- Turns chuck and rotor of a balancing machine, upright, at up to 2500 r/min; true within 0.02.
- Levels are measured down from its top face.
- Chuck adapter on that face: spigot 70 x 6, three M10 on 46.
- Dial at 13: bore 100, four M5 on 120. A cover with a 150 hole lies at 18 to 21.
- Housing from 35 down, its mouth 100 wide and 10 deep; dust must stay out without rubbing.
- Bearing 60 x 95 at 49 to 72. Baffle at 76 to 96, bore 60.1.
- Setting ring at 276 to 286, bearing 55 x 90 to 309, spacer to 331, then tab washer and nut M50 x 1.5.
- Pulley, bore 42, from 351 to 403: key 12 x 8 x 40, M12 end screw.
- Loads: 1.4 kN, 87 above the top face; torque 17 N·m; belt 500 N at 387.
- 60 a year.

Running true matters more than strength. At the upper bearing's shoulder the rotor's pull gives 1.4 kN x 136 mm = 190 N·m, only 9 MPa in the 59.4 undercut. So C45 will do unhardened, turned from bar and ground.

Grooves aside, diameters fall below the flange, so every ring slides on from below. The upper seat is 60.02 for a press fit. The lower is 55.01, a lighter fit, because the nut must push that cone against the setting ring. Between them the shaft is 59.5, clear of the upper cone's bore. Undercuts give the grinding wheel its run-out.

The 140 flange carries the dial and keeps 5 all round in the cover's hole. Below it a 99.4 collar turns in the housing's mouth with a gap of 0.3 and two grease grooves, and a 112 step roofs that gap. The stub is 50 long, 2 less than the pulley, so the end screw clamps the pulley.

CAD program (FreeCAD, mm):

```python
"""Spindle. Its top face is at z = 0 and z points up; constants that end in _Z are heights over the floor."""

import math

import FreeCAD as App
import Part
from FreeCAD import Vector

Z = Vector(0, 0, 1)
PITCH = {3: 0.5, 4: 0.7, 5: 0.8, 6: 1, 8: 1.25, 10: 1.5, 12: 1.75, 16: 2}  # ISO 261 coarse
POINT = 0.3  # height of a 118 degree drill point, in diameters


def bolt_circle(d, count, start=0):
    angles = [math.radians(start + 360 * k / count) for k in range(count)]
    return [(d / 2 * math.cos(a), d / 2 * math.sin(a)) for a in angles]


BASE_Z = 50  # height of the levelling feet
BASE_H = 150
DECK_Z = BASE_Z + BASE_H
TOP_Z = DECK_Z + 660
DIAL_Z = TOP_Z + 5
DIAL_SCREWS = bolt_circle(120, 4)
NOSE_Z = DIAL_Z + 13
NOSE_D, RECESS_D, RECESS_DEPTH = 100, 70, 8
SLIP = 0.02  # g6 on the adapter's spigots, and on the nose, which centres the dial
CHUCK_TURN = -87  # direction of the first jaw
NOSE_SCREWS = bolt_circle(46, 3, CHUCK_TURN + 60)  # reached through the bore, between the jaws
FLANGE_D, FLANGE_T = 140, 15
HOUSING_H = 290
HOUSING_TOP = DIAL_Z - FLANGE_T - 7
HOUSING_Z = HOUSING_TOP - HOUSING_H
UPPER_BEARING, LOWER_BEARING, BEARING_T = (60, 95), (55, 90), 23  # ISO 355, 32012 and 32011
UPPER_MOUTH = 100
MOUTH_H = 10
GAP, END_GAP = 0.3, 1  # of the labyrinths, across and along the axis
GAP_GROOVES, GAP_GROOVE = (4, 7), 1.5  # their grease grooves: places from the housing's ends, width and depth
ABUTMENT_D, FLINGER_D = 70, 112  # shoulder and spacer behind the cones; the step that roofs the upper gap
SEAT_OVER, LOWER_SEAT_OVER = 0.02, 0.01  # m5 under the upper cone and M7 in the housing; k5 under the lower cone, which the nut draws on
UNDERCUT_W, UNDERCUT, GROOVE_R = 3, 0.3, 1  # run-out for the grinding wheel, after DIN 509 E
THREAD_RELIEF, ROOT_R = 1.15, 0.5  # DIN 76 for a pitch of 1.5; radius in the other inside corners of a shaft
NOSE_TAP, END_TAP = 19, 26  # depths of thread
UPPER_CUP_Z, LOWER_CUP_Z = HOUSING_TOP - 37, HOUSING_Z + 39  # the housing's shoulders
WAIST_D = UPPER_BEARING[0] - 0.5
SETTING_H = 10
SETTING_Z = LOWER_CUP_Z + SETTING_H
SPACER_H = 22
SPACER_Z = LOWER_CUP_Z - BEARING_T - SPACER_H
NUT_THREAD = 50
TAB_W = 6
TAB_SLOT, TAB_DEPTH = 25, 3
SHOULDER_Z = SPACER_Z - 20  # the pulley seats here
STUB_L, KEY_L = 50, 40
SPINDLE_STUB, MOTOR_STUB = 42, 24
KEYS = {SPINDLE_STUB: (12, 8, 5), MOTOR_STUB: (8, 7, 4)}  # ISO 773: width, height, depth in the shaft
SPINDLE_GROOVES = {  # radius of the floor, level of the upper flank, width, corner radius
    "stub undercut": (SPINDLE_STUB / 2 - UNDERCUT, SHOULDER_Z, UNDERCUT_W, GROOVE_R),
    "thread relief": (NUT_THREAD / 2 - THREAD_RELIEF, SPACER_Z + 3, 4, GROOVE_R),
    "ring undercut": (LOWER_BEARING[0] / 2 - UNDERCUT, SETTING_Z, UNDERCUT_W, GROOVE_R),
    "bearing undercut": (UPPER_BEARING[0] / 2 - UNDERCUT, UPPER_CUP_Z + BEARING_T, UNDERCUT_W, GROOVE_R),
}


def lift(points, z):
    return [Vector(x, y, z) for x, y in points]


def section(corners):
    """A face from corners of (radius, z); a third number rounds a square corner."""
    points = [Vector(corner[0], 0, corner[1]) for corner in corners]
    bends = []
    for k, p in enumerate(points):
        radius = corners[k][2] if len(corners[k]) > 2 else 0
        u = (points[k - 1] - p).normalize() * radius
        v = (points[(k + 1) % len(points)] - p).normalize() * radius
        bends.append((p + u, p + (u + v) * (1 - math.sqrt(0.5)), p + v))
    edges = []
    for k, (start, middle, stop) in enumerate(bends):
        edges.append(Part.LineSegment(bends[k - 1][2], start).toShape())
        if start != stop:
            edges.append(Part.Arc(start, middle, stop).toShape())
    return Part.Face(Part.Wire(edges))


def span(u0, u1, v0, v1, radius=0):
    """A rectangle by its edges."""
    return section([(u0, v0, radius), (u1, v0, radius), (u1, v1, radius), (u0, v1, radius)])


def drill(points, way, d, depth):
    return [Part.makeCylinder(d / 2, depth, p, way) for p in points]


def turned(face):
    """Revolves a section about z."""
    return face.revolve(Vector(0, 0, 0), Z, 360)


def tap(points, way, d, depth):
    """Blind tapped holes; the core drill goes three pitches further."""
    pitch = PITCH[d]
    core, end = (d - pitch) / 2, depth + 3 * pitch
    hole = turned(section([(0, 0), (d / 2, 0), (d / 2, depth), (core, depth), (core, end), (0, end + 2 * POINT * core)]))
    turn = App.Rotation(Z, way)
    return [hole.transformed(App.Placement(p, turn).toMatrix()) for p in points]


def shaft_slot(floor, z, length, width, depth):
    """An end-milled slot along the +x side of a shaft."""
    y, straight = width / 2, (length - width) / 2
    a, b = Vector(floor, -y, z - straight), Vector(floor, y, z - straight)
    c, d = Vector(floor, y, z + straight), Vector(floor, -y, z + straight)
    outline = Part.Wire([
        Part.LineSegment(b, c).toShape(),
        Part.Arc(c, Vector(floor, 0, z + length / 2), d).toShape(),
        Part.LineSegment(d, a).toShape(),
        Part.Arc(a, Vector(floor, 0, z - length / 2), b).toShape(),
    ])
    slot = Part.Face(outline).extrude(Vector(depth, 0, 0))
    return slot.makeFillet(ROOT_R, [e for e in slot.Edges if e.CenterOfMass.x < floor + 0.01])


def keyseat(d, z):
    """Seat of a parallel key."""
    width, height, depth = KEYS[d]
    return shaft_slot(d / 2 - depth, z, KEY_L, width, height)


def spindle_outline():
    """Radius and height of each corner, from the recess round to the stub's end; the nose's face is at z = 0."""
    recess, nose, flange, flinger, land, waist, thread, stub = (d / 2 for d in (RECESS_D, NOSE_D - SLIP, FLANGE_D, FLINGER_D, ABUTMENT_D, WAIST_D, NUT_THREAD, SPINDLE_STUB))
    collar, upper, lower = UPPER_MOUTH / 2 - GAP, (UPPER_BEARING[0] + SEAT_OVER) / 2, (LOWER_BEARING[0] + LOWER_SEAT_OVER) / 2
    floor, under, shoulder, neck, end = NOSE_Z - RECESS_DEPTH, DIAL_Z - FLANGE_T, UPPER_CUP_Z + BEARING_T, SPINDLE_GROOVES["thread relief"][1], SHOULDER_Z - STUB_L
    roof, hem = HOUSING_TOP + END_GAP, HOUSING_TOP - MOUTH_H + END_GAP
    outline = [(0, floor), (recess, floor, ROOT_R), (recess, NOSE_Z - 1), (recess + 1, NOSE_Z), (nose - 1, NOSE_Z), (nose, NOSE_Z - 1), (nose, DIAL_Z, ROOT_R),
               (flange - 1, DIAL_Z), (flange, DIAL_Z - 1), (flange, under + 1), (flange - 1, under), (flinger, under, ROOT_R), (flinger, roof), (collar, roof, ROOT_R),
               (collar, hem + 0.5), (collar - 0.5, hem), (land, hem, ROOT_R), (land, shoulder + 0.5), (land - 0.5, shoulder),
               (upper, shoulder), (upper, UPPER_CUP_Z), (waist, UPPER_CUP_Z - 3), (waist, SETTING_Z), (lower, SETTING_Z), (lower, neck + 1), (lower - 1, neck),
               (thread, neck), (thread, SHOULDER_Z + 1), (thread - 1, SHOULDER_Z), (stub, SHOULDER_Z), (stub, end + 1), (stub - 1, end), (0, end)]
    return [(r, z - NOSE_Z, *radius) for r, z, *radius in outline]


end, collar, mouth = SHOULDER_Z - STUB_L, UPPER_MOUTH / 2 - GAP, HOUSING_TOP - NOSE_Z
grooves = [span(collar - GAP_GROOVE, FLANGE_D, mouth - z, mouth - z + GAP_GROOVE) for z in GAP_GROOVES]
for floor, top, width, radius in SPINDLE_GROOVES.values():
    grooves.append(span(floor, FLANGE_D, top - width - NOSE_Z, top - NOSE_Z, radius))
profile = section(spindle_outline())
for groove in grooves:
    profile = profile.cut(groove).Faces[0]
spindle = turned(profile).removeSplitter()

cuts = [keyseat(SPINDLE_STUB, end + STUB_L / 2 - NOSE_Z)]
cuts.append(shaft_slot(NUT_THREAD / 2 - TAB_DEPTH, (SHOULDER_Z + SPACER_Z) / 2 - NOSE_Z, TAB_SLOT, TAB_W, 2 * TAB_DEPTH))  # for the tab washer
cuts += tap(lift(NOSE_SCREWS, -RECESS_DEPTH), -Z, 10, NOSE_TAP)
cuts += drill(lift(DIAL_SCREWS, DIAL_Z - NOSE_Z), -Z, 5, FLANGE_T)
cuts += tap([Vector(0, 0, end - NOSE_Z)], Z, 12, END_TAP)
for tool in cuts:
    spindle = spindle.cut(tool)

result = spindle
Part.show(result)
```
